- Spring contact for pins 1, 3, 5 and 7 of an RJ45 jack; it links a plug's blade to a circuit board.
- Datum: coupler's centre, underside z = 0, port toward −y.
- Tail: through a tight 0.42 mm hole in a plastic deck (top z 4.3), then soldered in a 0.7 mm hole at y −7.0. The board spans z 2.3 to 3.1 and ends at y −9.6.
- Guided sideways in a 0.55 mm slot, open downward in front of y −7.9.
- Free space beyond the board to y −14.6, down to z 1.3.
- At rest it bears up on a roof sloping at 26°, from z 8.84 at y −7.0 to z 9.47 at y −5.7.
- The blade lands just in front of y −7.0 and pushes it down about 0.65 mm. At least 0.98 N, at 13° to 24°; 750 matings.
- Standard width 0.45 to 0.495 mm.
- Indoors, up to 60 °C. 2.4 million a year.

Stress decides the shape. The slope under the blade is at most 5.9 mm long from a knee at y −12.3. Clamped there, a 0.45 mm wire pushed down 0.65 mm would reach 1.5 × 110,000 × 0.45 × 0.65 / 5.9² = 1,390 MPa, and CuSn8 phosphor bronze spring wire yields near 1,000 MPa.

I therefore let the free space beyond the board lengthen the spring. The wire bends over the deck, falls at 48° past the board's end, turns up to the knee and slopes back at 26° along the roof. Its centre line is about 20 mm long. I expect 1.0 N or slightly more from the shallowest plug, to be tested.

All bends lie in one plane, with a 0.9 mm centre-line radius, so a wire-forming machine can make it. The inside radius is 1.5 wire diameters. The slope is overbent by 5°, so the roof preloads it and sets its height. The program draws the wire as the roof holds it, at 26°; the slope must be formed at 31°.

Gold over nickel takes the wiping. The tail stands 0.6 mm below the board for solder, and both ends are chamfered 0.1 mm to enter their holes and slots.

CAD program (FreeCAD, mm):

```python
"""Long contact, drawn as the roof holds it; the free slope stands at 31 degrees, not 26."""

import FreeCAD as App
import Part
from FreeCAD import Vector
from math import radians, sin, tan

HALF = 15.8
CATCH = 2.4
STOP_Y = CATCH + 6.4 - HALF  # the back wall stops the plug, with room for its latch to swing up
BOARD_T = 0.8
BOARD_Z = 2.3
BOARD_TOP = BOARD_Z + BOARD_T
DECK_TOP = BOARD_TOP + 1.2
WIRE, WIRE_LEAD, BEND_R = 0.45, 0.1, 0.9
SLOPE, KNEE_Y, KNEE_Z = 26, -12.3, 6.0  # all slopes lie in one plane
TAIL_Z, TIP_Y = BOARD_Z - 0.6, STOP_Y + 1.2
TAIL_Y, FALL = -7.0, 48  # the run's fall, in degrees


def slope_z(y):
    """The height of the slopes' centre lines."""
    return KNEE_Z + (y - KNEE_Y) * tan(radians(SLOPE))


def contact_path(knee_y, tail_y, fall):
    """The corners of a contact's centre line, as (y, z) from tail to tip; the heel's bend begins at the deck and sets the height."""
    heel = DECK_TOP + BEND_R * tan(radians(90 + fall) / 2)
    foot = heel - (tail_y - knee_y) * tan(radians(fall))
    return [(tail_y, TAIL_Z), (tail_y, heel), (knee_y, foot), *[(y, slope_z(y)) for y in (knee_y, TIP_Y)]]


def rounded_wire(points, radius):
    """An open wire through the points, with its corners rounded."""
    edges = []
    start = points[0]
    for before, corner, after in zip(points, points[1:], points[2:]):
        back = (before - corner).normalize()
        ahead = (after - corner).normalize()
        half = back.getAngle(ahead) / 2
        setback = radius / tan(half)
        arc_start = corner + back * setback
        arc_mid = corner + (back + ahead).normalize() * (radius / sin(half) - radius)
        arc_end = corner + ahead * setback
        edges.append(Part.LineSegment(start, arc_start).toShape())
        edges.append(Part.Arc(arc_start, arc_mid, arc_end).toShape())
        start = arc_end
    edges.append(Part.LineSegment(start, points[-1]).toShape())
    return Part.Wire(edges)


path = rounded_wire([Vector(0, y, z) for y, z in contact_path(KNEE_Y, TAIL_Y, FALL)], BEND_R)

profile = Part.Wire(Part.makeCircle(WIRE / 2, Vector(0, TAIL_Y, TAIL_Z), Vector(0, 0, 1)))
wire = path.makePipeShell([profile], True, False)
end_edges = [e for f in wire.Faces if isinstance(f.Surface, Part.Plane) for e in f.Edges]
wire = wire.makeChamfer(WIRE_LEAD, end_edges)

result = wire
Part.show(result)
```
